On a tray conveyor, steel slats bridge the lane and slide along a strip on each side. The belt between only pulls them.

Datum: the lane's middle, midway between shafts at ±1,120 mm; heights from the shafts.
- Slats: 156 mm long, undersides at height 77.5, 0.75 m/s, each with its share of a 0.14 kg tray.
- The strip lies on a steel lip at height 67, which spans 62 to 80 mm from the middle and ends at ±1,043 mm. M4 threads are 69 mm out, at 0, ±500 and ±1,000 mm.
- Slats come off a pulley at either end and must not catch.
- Nothing may stand above the sliding face.
- 0 to 40 °C, fitted at 20 °C; no grease.

60 a year.

Length makes temperature the main problem. HDPE grows about 0.16 mm per metre and kelvin more than steel, so at 1,000 mm from the middle a 20 K change moves it 3.2 mm. Only the middle screw locates the strip. The other four sit in slots with 7 mm of travel, 3.5 mm each way. Those four are set with thread lock just short of tight: clamped, the strip could not slide, and would bow up between them as it warms.

HDPE slides dry on stainless steel, and the load is far too small to matter. The strip is 10 mm thick, so its top lies 0.5 mm under the slats as they come off a pulley; from there the belt sags and lays them on it. Sinks 4 mm deep keep the M4 button heads, 2.2 mm high, well below the sliding face.

It is 2,190 mm long, so it runs 52 mm past the lip at each end, to within 25 mm of the shaft's position. Over the last 20 mm the top slopes down by 4 mm to receive the slats, so it supports them to within 45 mm. The outline is routed on edge from sheet, then the strip is laid flat for its slots.

The model, in FreeCAD:

```python
"""Tray strip, along X with its sliding face up.

The origin is the middle of its underside, 67 mm above the shafts and 70.5 mm out from the lane's middle; Y points to the lane's middle.
"""

import FreeCAD as App
import Part
from FreeCAD import Vector

CLEAR = {3: 3.4, 4: 4.5, 5: 5.5, 6: 6.6, 8: 9, 10: 11, 12: 13.5}
TRAY_SPAN = 2240
LANE_HALF = 80
SIDE_SHORT = 77
TRAY_STRIP_SCREWS = (-1000, -500, 0, 500, 1000)
STRIP_W, STRIP_T, STRIP_OVER, STRIP_SCREW_Y = 19, 10, 52, 69
STRIP_SINK, STRIP_SINK_W, STRIP_FLOAT = 4, 8.5, 7  # the middle screw fixes a strip, and it grows along slots under the others


def ramped(half, width, t, nose, drop):
    """A strip along X with a lead-in at each end."""
    corners = [(-half, 0), (half, 0), (half, t - drop), (half - nose, t), (nose - half, t), (-half, t - drop)]
    points = [Vector(x, -width / 2, z) for x, z in corners]
    return Part.Face(Part.makePolygon(points + points[:1])).extrude(Vector(0, width, 0))


def strip_slots(screws):
    """x, y and travel of each slot; the middle one only finds its screw."""
    return [(x, LANE_HALF - STRIP_W / 2 - STRIP_SCREW_Y, STRIP_FLOAT if x else 0.5) for x in screws]


def slot(x, y, z, travel, width, depth):
    """A slot along X, centred on x and y, from z up by depth."""
    r = width / 2
    left, right = x - travel / 2, x + travel / 2
    a, b = Vector(left, y - r, z), Vector(right, y - r, z)
    c, d = Vector(right, y + r, z), Vector(left, y + r, z)
    edges = [
        Part.LineSegment(a, b).toShape(),
        Part.Arc(b, Vector(right + r, y, z), c).toShape(),
        Part.LineSegment(c, d).toShape(),
        Part.Arc(d, Vector(left - r, y, z), a).toShape(),
    ]
    return Part.Face(Part.Wire(edges)).extrude(Vector(0, 0, depth))


span = TRAY_SPAN
screws = TRAY_STRIP_SCREWS

strip = ramped(span / 2 - SIDE_SHORT + STRIP_OVER, STRIP_W, STRIP_T, 20, 4)
for width, depth in ((CLEAR[4], STRIP_T), (STRIP_SINK_W, STRIP_SINK)):
    for x, y, travel in strip_slots(screws):
        strip = strip.cut(slot(x, y, STRIP_T - depth, travel, width, depth))

result = strip
Part.show(result)
```
